- Job: carries a floating electrical plug on the axis of a prosthetic wrist, and backs up the wrist's rear bearing.
- Datum: a shoulder in the wrist's collar, facing the hand. Distances toward the hand are positive.
- Collar: 25 mm bore behind the shoulder, 30 mm in front of it.
- Wrist insert: its flat rear end stands at +1.5 mm and presses toward the shoulder.
- Bearing: 10 x 19 x 5 mm, rear face at +1.5 mm. Its outer ring needs support; its inner ring, up to 12.9 mm across, must run free.
- Plug's rubber grommet: needs an 11 mm hole in a 2 mm panel whose rear face is at -6.2 mm. Its front flange is 14.5 mm across and 1.8 mm thick.
- Load: 220 N of push along the arm, through the bearing.
- Dry, inside the forearm; 200 a year.

Everything here is round and on one axis, so this is a small cup turned from 6061 bar and anodised.

The cup's body is 23.6 mm across and passes through the collar's 25 mm bore. A 29.8 mm flange, 1.5 mm thick, lands on the shoulder, and the insert clamps it there, so the holder needs no screws. The floor is the 2 mm panel with the 11 mm hole. The inside is 16 mm wide, which leaves 0.75 mm round the grommet's flange.

That bore also sets the bearing's support. It is wider than the inner ring and narrower than the 19 mm outer ring, so only the outer ring touches. With the bore's edge chamfered by 0.3 mm, and the largest corner on the bearing, the contact is a band 0.6 mm wide at 17.2 mm, or 32 mm². The 220 N push puts 7 MPa on it, which is little for this alloy.

That corner is why the bore isn't wider. 0.3 mm is the smallest corner that a bearing of this size has; it may be up to 0.6 mm, and the ring's flat face then ends at 17.8 mm, 0.2 mm short of the 18 mm at which the face round a 17.4 mm bore would begin. Round the 16 mm bore the face begins at 16.6 mm, within the 17 mm that bearing catalogues allow here.

CAD program (FreeCAD, mm):

```python
"""Plug holder. Its axis is z, which points toward the hand; the collar's shoulder, the datum, is at z = 179.5."""

import FreeCAD as App
import Part
from FreeCAD import Vector

# The bore of 16 brings the front face under the flat of the bearing's outer ring, even with the ring's largest corner.
PLUG_HOLDER = 173.3, [(23.6, 179.5), (29.8, 181)], [(11, 175.3), (16, 181)]


def profile(start, outside, bore, edge=0.2):
    """Half the section of the turned piece, as (radius, z), with its outer corners chamfered."""
    (body, shoulder), (collar, front) = [(d / 2, z) for d, z in outside]
    (hole, step), (seat, _) = [(d / 2, z) for d, z in bore]
    return [
        (body - edge, start), (body, start + edge),
        (body, shoulder),
        (collar - edge, shoulder), (collar, shoulder + edge),
        (collar, front - edge), (collar - edge, front),
        (seat + edge, front), (seat, front - edge),
        (seat, step),
        (hole + edge, step), (hole, step - edge),
        (hole, start + edge), (hole + edge, start),
    ]


def revolved(points):
    wire = Part.makePolygon([Vector(r, 0, z) for r, z in points + points[:1]])
    return Part.Face(wire).revolve(Vector(0, 0, 0), Vector(0, 0, 1), 360)


result = revolved(profile(*PLUG_HOLDER, 0.3))
Part.show(result)
```
